- Closes a small gripper on chips 3.3 mm thick.
- Datum: the axis of the micro servo that turns it, at the face of the servo's horn.
- Horn: a single arm 5 mm wide, pointing to the finger tips, with M2 holes 7 and 14 mm from the axis. The M2 centre screw has a 4 mm head and is fitted last.
- Opposite: the still finger's rear face lies 6.1 mm to one side of the axis. Its pad's face is 3.1 mm from the axis, on the same side.
- This jaw carries a rubber pad, 10 × 26 × 3 mm, 28 to 54 mm from the axis, its middle 4 mm in front of the horn's face. Shut, the pads' tips should almost touch; on a chip, the pads should lie parallel.
- Torque: 0.15 N m at stall.
- One a year, indoors.

The finger stands out from the web on the horn, and its inner face leans. That is awkward to cut from sheet, so I print it solid in PETG. Web and finger share the plane of the horn's face, so that face goes on the printer's bed, and the grip bends the jaw along its layers.

The lean follows from the chip. Shut, the pads' tips are 0.2 mm apart. Opening them to 3.3 mm at 54 mm from the axis turns the jaw by 3.1 / 54 rad, about 3.3°. So the finger leans in by 3.3°, and the pads are parallel on a chip.

The web is 4 mm thick and 10 mm wide, which clears the still finger by 1.1 mm. A 4.5 mm hole lets the centre screw's head through. The finger is 8 mm wide and 3 mm thick. At stall the tip presses with 2.8 N, and 33 mm up, where the web ends, that gives 92 / 12 = 7.7 MPa.

The model, in CadQuery:

```python
"""Moving jaw.

The brief's datum is at x = 14, y = -35, z = -9.1: the servo's axis runs along x, and the finger points to -y.
Depths count from z = 0, the fixed jaw's face: the still finger's side away from this jaw.
"""

import math
import cadquery as cq

MICRO_W = 12.2
MICRO_DOWN = 15.9
MICRO_HORN_FACE = 15.1
MICRO_HORN_HOLES = (7, 14)
HEAD_BORE = 4.5
JAW_T = 3
JAW_R = 1.5
JAW_BACK = -17
FINGER_FRONT = 22
FINGER_TIP = -87
JAW_AXIS = -35
WEB_W, WEB_T, WEB_HOLE = 10, 4, 2.4  # the moving jaw's web on the horn
FINGER_ROOT, WEB_END = -53, -56  # where the moving finger starts, and where the web has tapered into it, behind the pad's face
JAW_RAKE = 3.3  # the moving finger leans in: the tips meet when shut, and the pads lie parallel on a 3.3 mm chip
PAD_T = 3
PAD_GAP = 0.2
PAD_PROUD = (1, 2)  # the pads stand out beyond the fingers' front and tip
PAD_Y = FINGER_TIP - PAD_PROUD[1]
JAW_HORN_X = JAW_BACK + MICRO_DOWN + MICRO_HORN_FACE
BLADE_DEPTH = JAW_T + 2 * PAD_T + PAD_GAP  # from the fixed jaw's face to the moving finger, at the pads' tips


def finger_depth(y):
    """How far the moving finger's inner face lies behind the fixed jaw's face."""
    return BLADE_DEPTH + (y - PAD_Y) * math.tan(math.radians(JAW_RAKE))


axis = JAW_T + MICRO_W / 2
inner, outer = axis - WEB_W / 2, axis + WEB_W / 2
tip = finger_depth(FINGER_TIP)
horn_face = cq.Plane((JAW_HORN_X, 0, 0), (0, 0, -1), (1, 0, 0))  # x is the depth behind the fixed jaw's face

finger = (
    cq.Workplane(horn_face)
    .polyline([
        (finger_depth(FINGER_ROOT), FINGER_ROOT),
        (tip, FINGER_TIP),
        (tip + JAW_T, FINGER_TIP),
        (outer, WEB_END),
        (outer, FINGER_ROOT),
    ])
    .close()
    .extrude(FINGER_FRONT - JAW_HORN_X)
    .faces("<Y").edges("|X").edges("<Z")
    .fillet(JAW_R)
)

web = (
    cq.Workplane(horn_face)
    .moveTo(inner, JAW_AXIS)
    .lineTo(inner, JAW_AXIS - MICRO_HORN_HOLES[1])
    .lineTo(finger_depth(WEB_END), WEB_END)
    .lineTo(outer, WEB_END)
    .lineTo(outer, JAW_AXIS)
    .threePointArc((axis, JAW_AXIS + WEB_W / 2), (inner, JAW_AXIS))
    .close()
    .moveTo(axis, JAW_AXIS)
    .circle(HEAD_BORE / 2)
    .pushPoints([(axis, JAW_AXIS - r) for r in MICRO_HORN_HOLES])
    .circle(WEB_HOLE / 2)
    .extrude(WEB_T)
)

result = finger.union(web)
```
